This is the deck of a six-rotor spraying drone's flat body. Measured from its centre, six arm roots stand under it at 60° steps. Each takes M3 screws at radii of 164, 184 and 202 mm, 14.5 mm either side of the arm's line, and pushes inward with up to 1,050 N. Midway between roots come an M3 spacer at 178 mm and a 2 mm wall centred at 183 mm, with two 27 mm tabs 29.5 mm either side of its middle. A round 252 mm hatch closes the access to the electronics; its six M3 screws lie on the arm lines at 119.5 mm and turn in hardened stainless press nuts, set into 4.2 mm holes from below. Four 12 mm power terminals stand 146 mm toward the rear wall, 21.5 and 43 mm either side of the centre line. Outside the middle of that wall, below the deck, a status lamp 24 mm wide reaches out to 192 mm; it should show from above. On the arm lines the latches begin at 209 mm. It flies in rain, and mass matters greatly. We need 300 a year.

The plate has to take large pushes in its own plane at little weight, so I choose 3 mm 7075-T6, cut on a router and anodised.

The outline is a hexagon 384 mm across its flats, reaching 207 mm at the arm roots, just short of the latches. A 226 mm opening gives access and leaves a 13 mm seat for the hatch.

Solid plate would be too heavy. Pockets 2.2 mm deep leave a 0.8 mm floor between 1.2 mm ribs. Full thickness stays at the rim, the screws, the hatch nuts and the terminals. At each root two strips 11 mm wide carry the load past 3.4 mm holes: 1,050 / (2 × 7.6 × 3) = 23 MPa, far below yield.

The pockets open downward, so the deck stays smooth and holds no water. Their corners have a 2.2 mm radius for the cutter. The wall slots are 2.2 mm wide, which gives the tabs 0.2 mm of play. The rear edge also has a notch 34 mm wide and 4 mm deep, which bares the status lamp's front to the eye from above.

The model, in CadQuery:

```python
"""Top plate."""

import math
import cadquery as cq

ARM_ANGLES = [60 * k for k in range(6)]
WALL_ANGLES = [a + 30 for a in ARM_ANGLES]
M3_CLEAR = 3.4
PLATE_T = 3
BODY_FLAT, CORNER_R, CORNER_W = 192, 207, 60
WALL_R = 183
WALL_T = 2
TAB_AT, TAB_L, TAB_PLAY = 29.5, 27, 0.2
LAMP_NOTCH = (34, 4)
SPACER_R = 178
OPENING_D = 226
HATCH_SCREW_R = 119.5
PRESS_NUT_HOLE = 4.2
TERMINAL_X, TERMINAL_Y, TERMINAL_D = (-43, -21.5, 21.5, 43), 146, 12
POCKET_FLOOR, POCKET_R, POCKET_FLAT, RIB_W, RIB_PITCH = 0.8, 2.2, 180.5, 1.2, 25
ROOT_LAND_R, ROOT_LAND_W, ROOT_RELIEF, ROOT_RELIEF_R = 157, 42, (42, 20), 181
DECK_RIBS = 5
LAND_L = 100
SCREW_BOSS_D = 9
HATCH_BOSS_D = 20
OPENING_RIM = 3
TERMINAL_LAND_W = 22
ROOT_SCREW_R = (164, 184, 202)
ROOT_SCREW_Y = 14.5

HEX_CORNER = 1 / math.cos(math.radians(30))  # corner radius of a hexagon per radius to its flats


def polar(r, angle, across=0):
    c, s = math.cos(math.radians(angle)), math.sin(math.radians(angle))
    return (r * c - across * s, r * s + across * c)


def around(r, angles, across=(0,)):
    """Places at radius r, each turned to its angle."""
    return [cq.Location((*polar(r, a, y), 0), (0, 0, a)) for a in angles for y in across]


ROOT_SCREWS = [polar(r, a, y) for a in ARM_ANGLES for r in ROOT_SCREW_R for y in (-ROOT_SCREW_Y, ROOT_SCREW_Y)]
SPACERS = [polar(SPACER_R, a) for a in WALL_ANGLES]
HATCH_SCREWS = [polar(HATCH_SCREW_R, a) for a in ARM_ANGLES]


def body():
    corners = (
        cq.Workplane("XY")
        .transformed(rotate=(0, 0, 30))
        .polygon(6, 2 * CORNER_R * HEX_CORNER)
        .extrude(PLATE_T)
    )
    roots = cq.Workplane("XY").pushPoints(around(CORNER_R - 10, ARM_ANGLES)).rect(20, CORNER_W).extrude(PLATE_T)
    return (
        cq.Workplane("XY")
        .polygon(6, 2 * BODY_FLAT * HEX_CORNER)
        .extrude(PLATE_T)
        .intersect(corners)
        .union(roots)
        .edges("|Z")
        .fillet(1.5)
        .pushPoints(around(WALL_R, WALL_ANGLES, (-TAB_AT, TAB_AT)))
        .slot2D(TAB_L + WALL_T + 2 * TAB_PLAY, WALL_T + TAB_PLAY, 90)
        .cutThruAll()
        .pushPoints(ROOT_SCREWS + SPACERS)
        .circle(M3_CLEAR / 2)
        .cutThruAll()
    )


def plate_pockets():
    """All between the walls that isn't a land or a rib, and a relief between each hinge root's rows of screws."""
    rib_rows = [RIB_PITCH * (k - (DECK_RIBS - 1) / 2) for k in range(DECK_RIBS)]
    arm_rib_l = ROOT_LAND_R - OPENING_D / 2
    return (
        cq.Sketch()
        .polygon([polar(POCKET_FLAT * HEX_CORNER, a) for a in ARM_ANGLES + ARM_ANGLES[:1]])
        .circle(OPENING_D / 2 + OPENING_RIM, mode="s")
        .push(around(ROOT_LAND_R - arm_rib_l / 2, ARM_ANGLES))
        .rect(arm_rib_l, RIB_W, mode="s")
        .push(around(POCKET_FLAT - LAND_L / 2, WALL_ANGLES, rib_rows))
        .rect(LAND_L, RIB_W, mode="s")
        .push(around(HATCH_SCREW_R, ARM_ANGLES))
        .circle(HATCH_BOSS_D / 2, mode="s")
        .push([(0, TERMINAL_Y)])
        .slot(2 * TERMINAL_X[-1], TERMINAL_LAND_W, mode="s")
        .push(around(ROOT_LAND_R + LAND_L / 2, ARM_ANGLES))
        .rect(LAND_L, ROOT_LAND_W, mode="s")
        .push(around(SPACER_R, WALL_ANGLES))
        .circle(SCREW_BOSS_D / 2, mode="s")
        .push(around(ROOT_RELIEF_R, ARM_ANGLES))
        .rect(*ROOT_RELIEF)
        .reset()
        .clean()
        .vertices()
        .fillet(POCKET_R)
    )


pockets = cq.Workplane("XY").placeSketch(plate_pockets()).extrude(PLATE_T - POCKET_FLOOR)
lamp_notch = (
    cq.Workplane("XY", origin=(0, BODY_FLAT, 0))
    .rect(LAMP_NOTCH[0], 2 * LAMP_NOTCH[1])
    .extrude(PLATE_T)
    .edges("|Z")
    .fillet(3.5)
)

plate = (
    body()
    .cut(pockets)
    .pushPoints([(0, 0)])
    .circle(OPENING_D / 2)
    .cutThruAll()
    .pushPoints(HATCH_SCREWS)
    .circle(PRESS_NUT_HOLE / 2)
    .cutThruAll()
    .pushPoints([(x, TERMINAL_Y) for x in TERMINAL_X])
    .circle(TERMINAL_D / 2 + 0.15)
    .cutThruAll()
    .cut(lamp_notch)
)

result = plate
```
